A magnetic read head of 35 g travels with a carriage and must be set 0.5 mm above a scale on the axis's left wall; 200 brackets a year are to hold it. From the carriage's centreline, underside and far end face, the head is 10 wide and 32 long, centred 101 to the left and 17 beyond the end; its two cross holes for M3 lie 9 either side of that centre and 16 above its reading face. The scale's surface is 4.3 below the underside. The carriage has M3 threads 81 to the left, 6.7 and 17.7 up. Guide blocks protrude below the underside, a cover passes 31 up, and at the last stop the end plate is 41 away.

The head's side and the carriage's end are square to each other, so the bracket is an angle. A 5 mm thick aluminium angle exists as stock. I saw off 22 mm and need only slots and threads, which for 200 a year beats milling from solid.

The 20 mm foot lies on the carriage's end. The 30 mm leg stands out along the head's inner side and stops 11 short of the end plate at the last stop. Two M3 threads in the leg, 18 apart, take the head.

Tolerances from guides to scale add up to more than a 0.5 gap can bear, so the height is adjustable. The foot's two holes are upright slots, 3.4 wide with 1.6 of travel, and the head is set with a feeler gauge. At 22 high the bracket sits 1.2 above the guide blocks' tops. It is tumbled and anodised.

The part in build123d (millimetres):

```python
"""Head bracket. The head lies on x = 0 and the carriage on y = 0; z = 0 is level with the head's holes, 12.2 above the carriage's underside.

Two slots set the reading gap.
"""

from build123d import *

CLEAR = {2: 2.4, 3: 3.4, 4: 4.5, 5: 5.5, 6: 6.6}
HEAD_OFF = 17
HEAD_SCREW_Y = 9
BRACKET_T, BRACKET_FOOT, BRACKET_LEG, BRACKET_H = 5, 20, 30, 22
BRACKET_SCREW_X = 15
BRACKET_SCREW_Z = 5.5
BRACKET_ADJUST = 1.6
BOTH = (-1, 1)
UNDER = (Align.CENTER, Align.CENTER, Align.MAX)


def facing(normal, points):
    """Locations on a face with this outward normal."""
    return Locations(*[Plane(origin=p, z_dir=normal).location for p in points])


def bore(d, depth):
    Cylinder(d / 2, depth, align=UNDER, mode=Mode.SUBTRACT)


with BuildPart() as bracket:
    with BuildSketch():
        Rectangle(BRACKET_FOOT, BRACKET_T, align=Align.MIN)
        Rectangle(BRACKET_T, BRACKET_LEG, align=Align.MIN)
    extrude(amount=BRACKET_H / 2, both=True)
    with BuildSketch(Plane.XZ):
        with Locations(*[(BRACKET_SCREW_X, s * BRACKET_SCREW_Z) for s in BOTH]):
            SlotCenterToCenter(BRACKET_ADJUST, CLEAR[3], rotation=90)
    extrude(amount=-BRACKET_T, mode=Mode.SUBTRACT)
    with facing((-1, 0, 0), [(0, HEAD_OFF + s * HEAD_SCREW_Y, 0) for s in BOTH]):
        bore(3, BRACKET_T)

result = bracket.part
```
